A plain bearing is wanted for the wheel end of a small gearbox's axle. All levels are in mm from the gearbox's seam.

1. Journal: plated steel, 5.4 across, 200 rpm both ways, carrying 51 N up or down, with knocks of 200 N.
2. Thrust: the axle's shoulder, 7.2 across, faces outward at level 7.25. Allow it 0.15 of play.
3. Housing: clear ABS with a 7.52 bore from 8.2 to 11.4, entered from inside.
4. Two ribs stand above and below the bore, 8.1 apart, to stop rotation.
5. Greased once, for life; grease should not be led outside.
6. 200,000 a year.

Pressure is 51 / (5.4 × 3.8) = 2.5 MPa at 0.057 m/s, which greased acetal bears. It moulds to size with no machining.

The outside is 7.6 mm, a press of 0.08 mm in the housing. Pressing closes the bore by about 0.04 mm, so it is moulded at 5.5 mm to keep the shaft free.

An inner flange 0.8 mm thick seats on the housing's floor and puts the thrust face at 7.4, which gives the 0.15 mm of play. It is 9.6 mm across, trimmed by two flats 8.0 mm apart that fit between the ribs.

Two grease grooves, 1 mm wide and 0.25 mm deep, run along the bore. They lie level, because the load acts up and down and they would otherwise cut the loaded surface. They stop 0.8 mm before the outer end, which dams the grease inside. The outer end is chamfered to start the press.

The model, in CadQuery:

```python
"""Outer liner."""

import cadquery as cq

BOX_T = 18.8
HALF_T = BOX_T / 2
WALL = 1.2
FLOOR = HALF_T - WALL
LINER_FLANGE_T, LINER_FLANGE_W, LINER_LAND = 0.8, 1.0, 0.2  # the output shaft's bearings
BEARING_PLAY = 0.1
GROOVE_W, GROOVE_DEPTH, GROOVE_DAM = 1.0, 0.25, 0.8  # two grease grooves lie level, clear of the load, and are shut toward the outside
AXLE_BOSS_H = 2.0
END_PLAY, LEAD_IN, BORE_LEAD = 0.15, 0.3, 0.15
SHAFT_D = 5.4
SHOULDER_FACE = FLOOR - LINER_FLANGE_T - END_PLAY
SHAFT_FILLET = 0.2
OUTER_LINER = (SHAFT_D, 7.6, SHOULDER_FACE + END_PLAY, HALF_T + AXLE_BOSS_H)


def turned(points):
    """A solid of revolution about z from (radius, z) corners."""
    return cq.Workplane("XZ").polyline(points).close().revolve(360, (0, 0, 0), (0, 1, 0))


def seat(d, mouth, floor, lead=LEAD_IN):
    """A plain bore on z with a lead-in at its mouth."""
    way = 1 if floor > mouth else -1
    return turned([(0, mouth), (d / 2 + lead, mouth), (d / 2, mouth + way * lead), (d / 2, floor), (0, floor)])


def liner(journal, d, face, end):
    """A flanged plain bearing; its flange lies inside the gearbox and takes the shaft's thrust."""
    bore = journal + BEARING_PLAY
    plane = cq.Plane.XY(origin=(0, 0, face))
    body = turned([(0, face), (d / 2, face), (d / 2, end - LEAD_IN), (d / 2 - BORE_LEAD, end), (0, end)])
    flange = (
        cq.Workplane(plane)
        .circle(d / 2 + LINER_FLANGE_W)
        .extrude(LINER_FLANGE_T)
        .intersect(cq.Workplane(plane).rect(2 * d, d + 2 * LINER_LAND).extrude(LINER_FLANGE_T))
    )
    grooves = cq.Workplane(plane).slot2D(bore + 2 * GROOVE_DEPTH, GROOVE_W).extrude(end - face - GROOVE_DAM)
    return body.union(flange).cut(seat(bore, face, end, lead=SHAFT_FILLET)).cut(grooves)


result = liner(*OUTER_LINER)
```
